Under the load pan of a driverless carrier a flat support joins the pan to the lift, indoors, 300 a year. From the lift's centre, two 12 mm cheeks, 390 mm long, stand below at x=±174.5 with M6 threads at y=±60 and ±170, and must be adjustable 0.5 mm sideways; the pan lies on top, 392 mm wide inside with 4 mm bend radii and a 90 mm hole above the camera, from y=−336 to 304, with M4 screws at x=±150, y=−301, −111, 79 and 269. Below hang a camera at y=−16 with a 26 mm lens and M4 screws 46 mm square, and cable clips with M5 screws at x=−101, y=−220, −20 and 180; two 20 mm rod sockets stand at x=±184, y=290, and half of the 200 kg load can bear at y=−305.

The load overhangs the cheeks by 110 mm at the rear, which gives 981 N × 110 mm = 108 N m. A plain 8 mm plate, 382 mm wide, takes this at 26 MPa without help from the pan. I cut it from S235 by laser, because the sockets are welded in and the small screws can be tapped straight into it.

The width keeps the plate's edges 1 mm inside the pan's bends, so the pan lies flat. Nothing may stand up under the pan either. The M6 button heads, 3.3 mm high, sink into 13 mm seats, 3.8 mm deep, and their 7 mm holes let each cheek shift by 0.5 mm.

A 32 mm hole lets the camera look up. The rod sockets sit so far out that their 20 mm holes break through the plate's side edges. I accept that, since the weld round the rest of each socket holds it.

CAD program (build123d, mm):

```python
"""Carriage plate."""

from build123d import *

BASE_Z, BASE_T = 30, 8
BASE_TOP = BASE_Z + BASE_T
FRAME_X = 132
FRAME_T = 8
TRUNK_CLIP, FEED_CLIP, LEAD_CLIP = (25, 20, 9.05, 303), (16, 14.5, 7, 294), (4, 11, 3.21, 268)  # P-clips as sold: bore, bore to screw, the liner's straight and arc
CLIP_T = 0.8
CLIP_LEGS = 2 * CLIP_T + 0.2
TRUNK_CLIP_Y = (-76, 50)
FEED_CLIP_Y = (202,)
TRUNK_Z = 159
LEAD_CLIP_Y, LEAD_X = (-220, -20, 180), -90
CAMERA_PITCH = 46
CAMERA_UP = 60
PAN_Z = 358
PAN_L = 640
PAN_Y = -16
PAN_T = 4
CARRIAGE_T, CARRIAGE_W, CARRIAGE_L = 8, 382, PAN_L - 2
CARRIAGE_SEAT = (7, 13, 3.8)  # hole, counterbore, depth: each cheek can be set 0.5 either way to suit its rails
CARRIAGE_Z = PAN_Z - PAN_T - CARRIAGE_T
PAN_SCREWS = [(x, PAN_Y + y) for x in (-150, 150) for y in (-285, -95, 95, 285)]
GUIDE_H = 30
GUIDE_SEAT = (22, 1)
CHEEK_T = 12
CHEEK_SCREW_Y = (-170, -60, 60, 170)
CHEEK_PAD = (54, 0.5)
CHEEK_GAP = GUIDE_H - GUIDE_SEAT[1] - CHEEK_PAD[1]
CHEEK_X = FRAME_X + FRAME_T + CHEEK_GAP + CHEEK_T / 2
ROD_X = 184
ROD_Y = 290
SLEEVE_D = 20
MAST_W = 74
MAST_REAR = 314
HEAD_TOP = 708
HEAD_WEB = 8
HEAD_Y = MAST_REAR + MAST_W / 2
CUT = Mode.SUBTRACT
BOTH = (1, -1)


def facing(point, normal):
    """A place whose z looks along normal, with y upward where it can be."""
    across = Vector(0, 0, 1).cross(Vector(normal))
    return Plane(point, x_dir=across if across.length > 0.01 else (1, 0, 0), z_dir=normal).location


def grid(across, along, z=0):
    return [Pos(a * across / 2, b * along / 2, z) for a in BOTH for b in BOTH]


def each(outer, inner):
    return [a * b for a in outer for b in inner]


def at_z(z):
    return Plane.XY.offset(z)


FLIP = Rot(0, 180, 0)
TRUNK_CLIPS, FEED_CLIPS = [[facing((-FRAME_X, y, TRUNK_Z), (1, 0, 0)) * Rot(0, 0, -90) for y in ys] for ys in (TRUNK_CLIP_Y, FEED_CLIP_Y)]
LEAD_CLIPS = [Pos(LEAD_X, y, CARRIAGE_Z) * FLIP for y in LEAD_CLIP_Y]
TRUNK_CLIP_SCREWS, FEED_CLIP_SCREWS, LEAD_CLIP_SCREWS = [each(places, [Pos(clip[1], 0, CLIP_LEGS)]) for places, clip in ((TRUNK_CLIPS, TRUNK_CLIP), (FEED_CLIPS, FEED_CLIP), (LEAD_CLIPS, LEAD_CLIP))]
CAMERAS = [Pos(0, 0, BASE_TOP + CAMERA_UP) * FLIP, Pos(0, PAN_Y, CARRIAGE_Z) * Rot(0, 0, 90), Pos(0, HEAD_Y, HEAD_TOP - HEAD_WEB)]


def bore(places, diameter, reach=12):
    """Plain or tapped holes through the walls that lie within reach of each place."""
    with Locations(*places):
        Cylinder(diameter / 2, 2 * reach, mode=CUT)


CHEEK_SCREWS = [Pos(0, y, CARRIAGE_Z) for y in CHEEK_SCREW_Y]
RODS = [Pos(s * ROD_X, ROD_Y, PAN_Z) for s in BOTH]
CARRIAGE_SCREWS = each([Pos(s * CHEEK_X, 0, CARRIAGE_T - CARRIAGE_SEAT[2]) for s in BOTH], CHEEK_SCREWS)

with BuildPart() as plate:
    with BuildSketch(at_z(CARRIAGE_Z)):
        with Locations((0, PAN_Y)):
            RectangleRounded(CARRIAGE_W, CARRIAGE_L, 2)
            Circle(16, mode=CUT)  # the shelf camera looks up here
    extrude(amount=CARRIAGE_T)
    with Locations(*each(CARRIAGE_SCREWS, [Pos(0, 0, CARRIAGE_SEAT[2])])):
        CounterBoreHole(CARRIAGE_SEAT[0] / 2, CARRIAGE_SEAT[1] / 2, CARRIAGE_SEAT[2])
    bore([Pos(x, y, CARRIAGE_Z) for x, y in PAN_SCREWS] + each(CAMERAS[1:2], grid(CAMERA_PITCH, CAMERA_PITCH)), 4)
    bore(LEAD_CLIP_SCREWS, 5)
    bore(RODS, SLEEVE_D, 14)

result = plate.part
```
